Between a motor's frame and the hollow connector block on top of it we need a seal against coolant and oil, IP65. The leads inside must also be kept off a milled edge.

Origin: the connector's axis on the frame's top; x runs rearward. The block's foot covers x −31 to 21.3 and y ±21.3, with 3 mm walls, and stands 0.8 above the frame when tight. Four M3 screws pass at x ±15.9, y ±15.9. The frame has a window centred at x 13.5, 10 long in x and 25 wide, with 3 mm corner radii, in a wall 4 thick at its thinnest. Five leads run through it, and two plugs, 20 wide together and 4.2 thick, must pass. An earth lug, 8 wide, lies on bare metal at x −8.2, y −14, its barrel pointing 38° from x toward +y. Quantity: 10,000 a year.

A flat sheet would seal the joint but leave the leads on the window's edge, so one moulded piece does both jobs. NBR stands oil and coolant.

The sheet follows the block's foot and is 1 mm thick. Clamped to 0.8 it is squeezed by 20%, enough to fill the surface of paint and casting. The screw holes are 3.1, close round the M3 screws.

At the window a collar hangs 3.7 mm down, which lines the edge without standing out of the 4 mm wall inside. Its walls are 1 mm, leaving an opening of 8 × 23 for the plugs. Round the earth lug the rubber is cut away, with a round 8.6 across and a 6 mm path for the barrel, so that metal meets metal. That cutout lies inside the block's walls and doesn't break the seal. The mould's lower half forms the collar.

CAD program (FreeCAD, mm):

```python
"""Block gasket. Its collar lines the frame's window, as a grommet for the leads."""

import math

import FreeCAD as App
import Part
from FreeCAD import Vector

GASKET_T = 1
GASKET_HOLE = 3.1
POWER_AT = 77
WINDOW_AT, WINDOW_L, WINDOW_W, WINDOW_R = 90.5, 10, 25, 3  # for the plugs
GROMMET_WALL, GROMMET_H = 1, 3.7
EARTH_AT = 68.8
EARTH_Y = -14
EARTH_ANGLE = 38
LUG_SEAT_D = 8.6
LUG_SEAT_W = 6
BLOCK_R = 1.5
BLOCK_FOOT = (31, 21.3)
POWER = dict(flange=40.4, thick=3, holes=31.8, tall=22.7, thread=34.9, mouth=33, bore=30.6, insert=26, barrel=31.8, pin=2.4, sunk=2.6)
LUG_REACH = 14


def corners(x, y):
    return [(x, y), (-x, y), (-x, -y), (x, -y)]


POWER_HOLES = corners(POWER["holes"] / 2, POWER["holes"] / 2)


def rounded_block(x, length, width, radius, z, height):
    """A block with rounded upright edges, centred on (x, 0), that stands on z."""
    block = Part.makeBox(length, width, height, Vector(x - length / 2, -width / 2, z))
    upright = [e for e in block.Edges if e.BoundBox.ZLength > height / 2]
    return block.makeFillet(radius, upright)


def rounds(diameter, height, places):
    return [Part.makeCylinder(diameter / 2, height, Vector(x, y, 0)) for x, y in places]


def lug_seat(x, height):
    """The room of the frame's earth lug, whose screw stands at x."""
    r, w = LUG_SEAT_D / 2, LUG_SEAT_W / 2
    neck = math.sqrt(r**2 - w**2)
    a, b = Vector(neck, w, 0), Vector(neck, -w, 0)
    c, d = Vector(LUG_REACH, -w, 0), Vector(LUG_REACH, w, 0)
    outline = Part.Wire([
        Part.Arc(a, Vector(-r, 0, 0), b).toShape(),
        Part.LineSegment(b, c).toShape(),
        Part.Arc(c, Vector(LUG_REACH + w, 0, 0), d).toShape(),
        Part.LineSegment(d, a).toShape(),
    ])
    seat = Part.Face(outline).extrude(Vector(0, 0, height))
    seat.Placement = App.Placement(Vector(x, EARTH_Y, 0), App.Rotation(Vector(0, 0, 1), EARTH_ANGLE))
    return seat


def block_outline(size, height):
    forward, half = size
    return rounded_block((half - forward) / 2, forward + half, 2 * half, BLOCK_R, 0, height)


window = WINDOW_AT - POWER_AT
gasket = block_outline(BLOCK_FOOT, GASKET_T)
gasket = gasket.cut(lug_seat(EARTH_AT - POWER_AT, GASKET_T))
for hole in rounds(GASKET_HOLE, GASKET_T, POWER_HOLES):
    gasket = gasket.cut(hole)
collar = rounded_block(window, WINDOW_L, WINDOW_W, WINDOW_R, -GROMMET_H, GROMMET_H)
gasket = gasket.fuse(collar).removeSplitter()
opening = rounded_block(
    window,
    WINDOW_L - 2 * GROMMET_WALL,
    WINDOW_W - 2 * GROMMET_WALL,
    WINDOW_R - GROMMET_WALL,
    -GROMMET_H,
    GASKET_T + GROMMET_H,
)
gasket = gasket.cut(opening).removeSplitter()

result = gasket
Part.show(result)
```
